At the end of a parts washer's bendable metal spout we need a tip that shapes the stream a mechanic brushes under.

The spout's end is the datum: a plain round end, 11 mm outside and 6 mm inside, 10 mm long. The tip must never come off in the hand, since people steer the spout by it. It passes 200 litres of mineral degreaser an hour and may use up 0.4 m of the pump's 1.5 m of head. Fine grit gets through the filter. The tip knocks against steel parts all day. Plan for 8,000 a year.

The head allowed decides the bore. At 5.5 mm, 56 cm³/s leave at 2.3 m/s, which costs 0.28 m. It is barely tighter than the 6 mm spout, so grit that has come this far goes on through.

I turn the tip from C360 brass, which cuts fast on an automatic lathe and does not rust where the plating gets knocked; chrome goes on top. The socket is 11.1 mm wide and 10 mm deep, so the spout's end drops in and stops on a shoulder. Around it the sleeve is 13 mm outside, leaving a 0.95 mm wall, thin enough for a light crimp onto the spout. C360 takes little cold forming, so the grip is still to be tested.

Beyond the socket the outside tapers over the last 9 mm to 8 mm at the mouth. The mechanic can see where the stream will land, and the edge keeps 1.25 mm of metal against knocks. The whole piece is 22 mm long.

The model, in build123d:

```python
"""Nozzle. The spout enters at z = 0 and its end face stops at z = 10; the stream leaves toward +Z."""

from build123d import *

SOCKET = 10
SOCKET_D = 11.1
NOZZLE_D, NOZZLE_L, NOZZLE_TIP, NOZZLE_TAPER, NOZZLE_BORE = 13, 22, 8, 9, 5.5


def socket(mouth, bore, way=1):
    """The seat of the spout's end, from its mouth to the drilled bore."""
    floor = mouth - way * SOCKET
    return [(SOCKET_D / 2, mouth), (SOCKET_D / 2, floor), (bore / 2, floor)]


points = [(NOZZLE_D / 2 - 0.3, 0), (NOZZLE_D / 2, 0.3), (NOZZLE_D / 2, NOZZLE_L - NOZZLE_TAPER),
                   (NOZZLE_TIP / 2, NOZZLE_L), (NOZZLE_BORE / 2, NOZZLE_L), *socket(0, NOZZLE_BORE, -1)[::-1]]
af = 0

with BuildPart() as part:
    with BuildSketch(Plane.XZ):
        Polygon(*points, align=None)
    revolve(axis=Axis.Z)
    if af:
        with BuildSketch():
            RegularPolygon(af / 2, 6, major_radius=False)
        extrude(amount=100, both=True, mode=Mode.INTERSECT)

result = part.part
```
